A bulkhead in a 21.5 kg drone joins wing, tail boom, rear legs and body. Forty a year. Coordinates are x from the centre line and z from the floor; its front face is at y 300.

- Body shell: 106 mm half width, z 240 to 500 outside, 1 mm wall. Above z 400 it is a cover that comes off.
- Wing: M5 at ±60, 412; up to 160 N each.
- Boom socket behind: four M4 at ±44 about z 396.2; 70 N m. Leads pass through its middle.
- Leg mount: M4 at ±22, 250; 640 N upward in landing.
- Equipment tray: M4 at ±70, 383.
- Side beams: 4 mm thick, x 92.5 to 96.5, z 300 to 330.
- M3 fixings: covers ±72, 430; power block ±28, 471; arming socket -14 and -58, 274; fuse 9 and 63, 274.
- Leads at 0, 471; ±82, 404; and 76, 283. Cooling air must pass.
- A fuel cell ends 6 mm ahead.
- Battery shelf behind: 3 mm thick, glued on at z 291 to 294. Its battery, x ±73 and z 294 to 338, starts 2 mm behind the frame.

Everything arrives at one flat plane, so this is a flat plate: birch plywood, laser-cut to the body's inside with 0.15 mm for glue, and then drilled. Plywood bonds well to the shell and the beams. The shell is glued only up to z 400; above that the 0.15 mm stays dry, so that the cover still comes off.

The boom decides the thickness. Its 70 N m over bolts 88 mm apart pulls 70,000 / 88 / 2 = 398 N on each. I use 9 mm, which leaves about 6.7 mm of wood under each countersunk head. The heads are flush because the fuel cell stands just ahead.

An 84 mm hole opens the boom's middle for leads, and stays clear of the four bolts. Two windows of 28 x 26 mm pass air. One of 150 x 36 mm bares the battery's front, but passes little air on, as the battery stands 2 mm behind it; one of 40 x 18 mm serves the power block. The beam slots are 6.5 mm wide for 4 mm beams, as the laser cuts no narrower in this board. Their outer side locates the beam and glue fills the rest. The covers, arming socket and fuse get 4 mm holes for M3 tee nuts, since wood holds no small thread.

The part in CadQuery (millimetres):

```python
"""Rear frame. x and z are as in the brief; y 0 is the middle of the thickness, 4.5 mm behind the front face, which looks to -y."""

import math
import cadquery as cq

GLUE = 0.15  # bond line
BEAM_PLY = 4
REAR_PLY = 9
WAIST, DRAFT = 312, 3  # where belly and hatch part, and how the sides lean in above it
POD = [
    (-964, 4, 283, 289, 286, 2.1, 2.2, DRAFT),
    (-959, 22, 272, 293, 285, 2.1, 2.2, DRAFT),
    (-944, 44, 258, 298, 285, 2.1, 2.2, DRAFT),
    (-919, 62, 242, 307, 288, 2.1, 2.2, DRAFT),
    (-885, 72, 230, 320, 299, 2.1, 2.2, DRAFT),
    (-850, 78, 221, 336, WAIST, 2.1, 2.2, DRAFT),
    (-800, 86, 214, 361, WAIST, 2.1, 2.2, DRAFT),
    (-700, 99, 211, 405, WAIST, 2.1, 2.2, DRAFT),
    (-550, 107, 214, 452, WAIST, 2.2, 2.2, DRAFT),
    (-400, 110, 217, 475, WAIST, 2.3, 2.2, DRAFT),
    (-200, 110, 222, 492, WAIST, 2.4, 2.1, DRAFT),
    (0, 110, 228, 498, WAIST, 2.5, 2.0, DRAFT),
    (200, 108, 234, 500, WAIST, 2.5, 2.0, DRAFT),
    (300, 106, 240, 500, WAIST, 2.5, 2.0, DRAFT),
    (378, 103, 256, 500, WAIST, 2.5, 2.0, DRAFT),
    (410, 100, 273, 499, 332, 2.5, 2.0, DRAFT),
    (440, 92, 297, 496, 362, 2.4, 2.0, DRAFT),
    (465, 78, 321, 487, 388, 2.3, 2.0, DRAFT),
    (480, 63, 338, 470, 399, 2.2, 2.0, DRAFT),
    (488, 54, 347, 456, 401, 2.1, 2.0, DRAFT),
]
POD_WALL = 1.0
REAR_FRAME_Y = 300
REAR_FACE = REAR_FRAME_Y + REAR_PLY
BEAM_X = 92.5
BEAM_TENON = (300, 330)
COVER_SCREW = (72, 430)
MOUNT = (140, 24, 14)  # leg mount: length, width, height
MOUNT_Z = 242
MOUNT_SCREW_X = 22
PLATE_X, PLATE = 56, 8
WING_BOLT_Z = 412
BOOM_Z = 387
BOOM_RISE = 1.7
SOCKET_BOLT = 44
TRAY_SCREW = (70, 383)
ARMING_AT = (-36, 268)
FUSE_AT = (36, 274)
SIGNAL_HOLE = (82, 404)
CHARGE_HOLE = (76, 283)
ARMING_EARS = [(22, -6), (-22, -6)]
FUSE_EARS = [(27, 0), (-27, 0)]
TEE_NUT = 4
BUS_Z = 471
BUS_SCREW_X = 28


def tan(degrees):
    return math.tan(math.radians(degrees))


def polar(radius, degrees):
    return radius * math.cos(math.radians(degrees)), radius * math.sin(math.radians(degrees))


def steps(start, end, count):
    return [start + (end - start) * k / count for k in range(count + 1)]


def between(rows, where):
    """A table's columns at any value of its first one, on curves that never overshoot the rows."""
    k = min(max(sum(r[0] <= where for r in rows) - 1, 0), len(rows) - 2)
    width = rows[k + 1][0] - rows[k][0]
    t = (where - rows[k][0]) / width

    def slope(i, column):
        near = [(b[column] - a[column]) / (b[0] - a[0]) for a, b in zip(rows[max(i - 1, 0):i + 1], rows[max(i - 1, 0) + 1:i + 2])]
        return 2 * near[0] * near[-1] / (near[0] + near[-1]) if near[0] * near[-1] > 0 else 0

    return [(1 + 2 * t) * (1 - t) ** 2 * rows[k][c] + t * (1 - t) ** 2 * width * slope(k, c) + t * t * (3 - 2 * t) * rows[k + 1][c] + t * t * (t - 1) * width * slope(k + 1, c)
            for c in range(1, len(rows[0]))]


def half_oval(sketch, half, rise, mid, fullness, way=1, draft=0):
    """Half a section, from its widest line at x = way * half over the crown to the other side."""
    points, lean = [], rise * tan(draft)
    for angle in steps(0, 180, 12):
        c, s = polar(1, angle)
        r = (abs(c) ** fullness + abs(s) ** fullness) ** (-1 / fullness)
        points.append((way * (half - lean * r * s) * r * c, mid + rise * r * s))
    tangents = [(-way * lean * math.pi / 12, end * rise * math.pi / 12) for end in (1, -1)]
    return sketch.spline(points, tangents=tangents, parameters=list(range(len(points))), scale=False)


def inset(rows, y, wall):
    """Half width, bottom and top of a body's section, a wall's thickness inside its skin."""
    row, before, after = (between(rows, y + d) for d in (0, -0.5, 0.5))
    return [row[i] + way * wall * math.hypot(1, after[i] - before[i]) for i, way in enumerate((-1, 1, -1))] + row[3:]


def frame_outline(sketch, y, thickness, gap=GLUE):
    """What fits in the pod over a frame's thickness, drawn in x and z."""
    a, b = (inset(POD, y + way * thickness / 2, POD_WALL + gap) for way in (-1, 1))
    half, bottom, top = min(a[0], b[0]), max(a[1], b[1]), min(a[2], b[2])
    above, below, draft = a[4:]
    sketch = half_oval(sketch, half, top - WAIST, WAIST, above, 1, draft)
    return half_oval(sketch, half, bottom - WAIST, WAIST, below, -1).close()


CLEARANCE = {2: 2.4, 2.5: 2.9, 3: 3.4, 4: 4.5, 5: 5.5}
COUNTERSINKS = {3: 6.8, 4: 9}
SOCKET_Z = BOOM_Z + REAR_FACE * tan(BOOM_RISE)


def both_sides(*points):
    return [(way * x, y) for x, y in points for way in (1, -1)]


MOUNT_SCREWS = both_sides((MOUNT_SCREW_X, MOUNT_Z + MOUNT[2] / 2 + 1))
FRAME_BOLTS = both_sides((PLATE_X + PLATE / 2, WING_BOLT_Z))
SOCKET_BOLTS = both_sides((SOCKET_BOLT, SOCKET_Z + SOCKET_BOLT), (SOCKET_BOLT, SOCKET_Z - SOCKET_BOLT))
UNIT_SCREWS = [(at_x + x, at_z - y) for (at_x, at_z), ears in ((ARMING_AT, ARMING_EARS), (FUSE_AT, FUSE_EARS)) for x, y in ears]
COVER_SCREWS = both_sides(COVER_SCREW)
BUS_SCREWS = both_sides((BUS_SCREW_X, BUS_Z))
REAR_FRAME_HOLES = {CLEARANCE[3]: BUS_SCREWS, TEE_NUT: UNIT_SCREWS + COVER_SCREWS, CLEARANCE[4]: both_sides(TRAY_SCREW) + MOUNT_SCREWS, CLEARANCE[5]: FRAME_BOLTS, 6: [CHARGE_HOLE]}


def front():
    """The front face, drawn in x and z."""
    return cq.Workplane("XZ", origin=(0, -REAR_PLY / 2, 0))


def rear_frame_blank():
    foot, top = BEAM_TENON
    width = 6.5  # the laser's narrowest slot in this board; the glue fills it
    windows = (
        front()
        .moveTo(0, 314).rect(150, 36)
        .moveTo(0, BUS_Z).rect(40, 18)
        .pushPoints(both_sides((74, 358))).rect(28, 26)
        .extrude(-REAR_PLY)
        .edges("|Y").fillet(8)
    )
    return (
        frame_outline(front(), REAR_FRAME_Y + REAR_PLY / 2, REAR_PLY)
        .moveTo(0, SOCKET_Z).circle(84 / 2)
        .pushPoints(both_sides(SIGNAL_HOLE)).circle(8 / 2)
        .pushPoints(both_sides((BEAM_X + BEAM_PLY + 0.15 - width / 2, (foot + top) / 2)))
        .rect(width, top - foot + 0.2)
        .extrude(-REAR_PLY)
        .cut(windows)
    )


piece = rear_frame_blank().pushPoints(SOCKET_BOLTS).cskHole(CLEARANCE[4], COUNTERSINKS[4], 90)
for diameter, points in REAR_FRAME_HOLES.items():
    piece = piece.pushPoints(points).hole(diameter)

result = piece
```
